A pump hangs by a round flange, 216 mm across, on the lid of a chilled tank, and this part seals the joint, which is opened whenever the pump is lifted out. From the pump's axis, the lid's opening is a 140 mm circle joined to a 32 mm wide slot whose rounded end is centred 83 mm to one side; six M6 studs stand on a 190 mm circle, the nearest at 30° to either side of the slot, each with a weld foot 7.5 mm across, and the flange comes to rest 1.6 mm above the lid. Nitrogen at up to 6 kPa and vapour of a fluorinated fluid act from inside at −15 to 35 °C, the running pump lifts the flange with about 585 N, which the studs bear, and 400 are needed a year.

The pressure is slight, so the seal needs softness more than strength: it must follow a welded lid and a wide flange under six nuts. Closed-cell EPDM sponge, of a soft grade, does this and stays elastic at −15 °C. The outline is cut straight from the sheet.

The sheet is 3 thick, and the 1.6 joint squeezes it by 1.4, or nearly half. Solid rubber 2 thick, with holes 8 across for the studs' feet, would have to be squeezed by a fifth, and would miss this. Rubber keeps its volume, so the band round the circle would have to spread by 9.5. Even sliding freely, at a modulus of 4 MPa, it would take 0.8 MPa over 20,100 mm², or 16 kN. Friction on both faces raises that many times, while the six studs together yield at about 25 kN. The flange would stay well above 1.6, with the least squeeze midway between studs, where the slot's end lies.

Sponge gives way in its cells instead of spreading. Squeezed by half, a soft grade presses back with about 0.1 MPa, which over 18,700 mm² makes 1.9 kN, well within the studs' strength. It wouldn't stop the flange at its height, so a stainless M8 washer, 16 across and 1.6 thick, lies round each stud's foot and does. The pump's designer is asked to add these six washers to the joint's parts.

The opening repeats the lid's keyhole, so no rubber hangs in the way when the stages and the outlet leg beside them are drawn up. Round the circle this leaves a band 38 wide. At the slot's end it narrows to 108 − 99 = 9, which is the least sealing width.

The six holes are 19 across, to pass the washers even where a stud is welded 1.5 off its place. Otherwise the rubber could be caught under a washer and hold the flange up. They lie 3.5 inside the outer edge and 15.5 outside the circle, so the 9 at the slot's end is still the least sealing width.

The model, in build123d:

```python
"""Pump gasket."""

from math import cos, radians, sin
from build123d import *

X, Y, Z = Vector(1, 0, 0), Vector(0, 1, 0), Vector(0, 0, 1)
CUT, UPRIGHT = Mode.SUBTRACT, (Align.CENTER, Align.CENTER, Align.MIN)
PUMP_GASKET = (3, 1.6)  # closed-cell sponge: as cut, as squeezed
WASHER_HOLE = 19  # passes an M8 washer, 16 across, round a stud that may lie 1.5 off its place; the washers stop the flange
PUMP_PLATE_D = 216
PUMP_BOLTS = 190
PUMP_HOLE = 140
PUMP_LEG = 83
LEG_SLOT = 32


def circle(d, count, start=0, centre=(0, 0)):
    """Even places on a bolt circle."""
    turns = [radians(start + k * 360 / count) for k in range(count)]
    return [(centre[0] + d / 2 * cos(a), centre[1] + d / 2 * sin(a)) for a in turns]


PUMP_BOLT_HOLES = circle(PUMP_BOLTS, 6, 30)


def at(point, way=Z, across=None):
    """A place whose z runs along way and whose x runs along across."""
    way = Vector(way)
    return Plane(Vector(point), across or (Y if abs(way.X) > 0.5 and not way.Y else X if not way.X else Z), way).location


def rods(d, starts, way, length, mode=Mode.ADD):
    """Cylinders that run from each start along way."""
    with Locations(*(at(start, way) for start in starts)):
        Cylinder(d / 2, length, align=UPRIGHT, mode=mode)


def holes(d, starts, way, depth):
    rods(d, starts, way, depth, CUT)


def pierce(d, places, zs):
    """Holes along z between two heights."""
    holes(d, [(x, y, zs[0]) for x, y in places], Z, zs[1] - zs[0])


def turned(*profile, rounds=(), mode=Mode.ADD):
    """Revolves (diameter, z) corners about z; a third number chamfers its corner; rounds: (corner's index, radius)."""
    corners = [(d / 2, z) for d, z, *_ in profile]
    with BuildSketch(Plane.XZ) as section:
        Polygon(*corners, align=None)
        for corner, (_, _, *size) in zip(corners, profile):
            if size:
                chamfer(section.vertices().sort_by_distance(corner)[0], *size)
        for index, radius in rounds:
            fillet(section.vertices().sort_by_distance(corners[index])[0], radius)
    revolve(section.sketch, Axis.Z, mode=mode)


def stepped(start, *steps, mode=Mode.ADD):
    """A stepped shaft or bore along z from start; each step is (diameter, where it ends)."""
    profile, z = [(0, start)], start
    for d, end in steps:
        profile += [(d, z), (d, end)]
        z = end
    turned(*profile, (0, z), mode=mode)


def pump_opening(centre, thickness):
    """A keyhole that passes the stages and the leg beside them."""
    with BuildSketch() as keyhole, Locations(centre):
        Circle(PUMP_HOLE / 2)
        with Locations((-PUMP_LEG / 2, 0)):
            SlotCenterToCenter(PUMP_LEG, LEG_SLOT)
    extrude(keyhole.sketch, thickness, mode=CUT)


with BuildPart() as gasket:
    stepped(0, (PUMP_PLATE_D, PUMP_GASKET[0]))
    pump_opening((0, 0), PUMP_GASKET[0])
    pierce(WASHER_HOLE, PUMP_BOLT_HOLES, (0, PUMP_GASKET[0]))

result = gasket.part
```
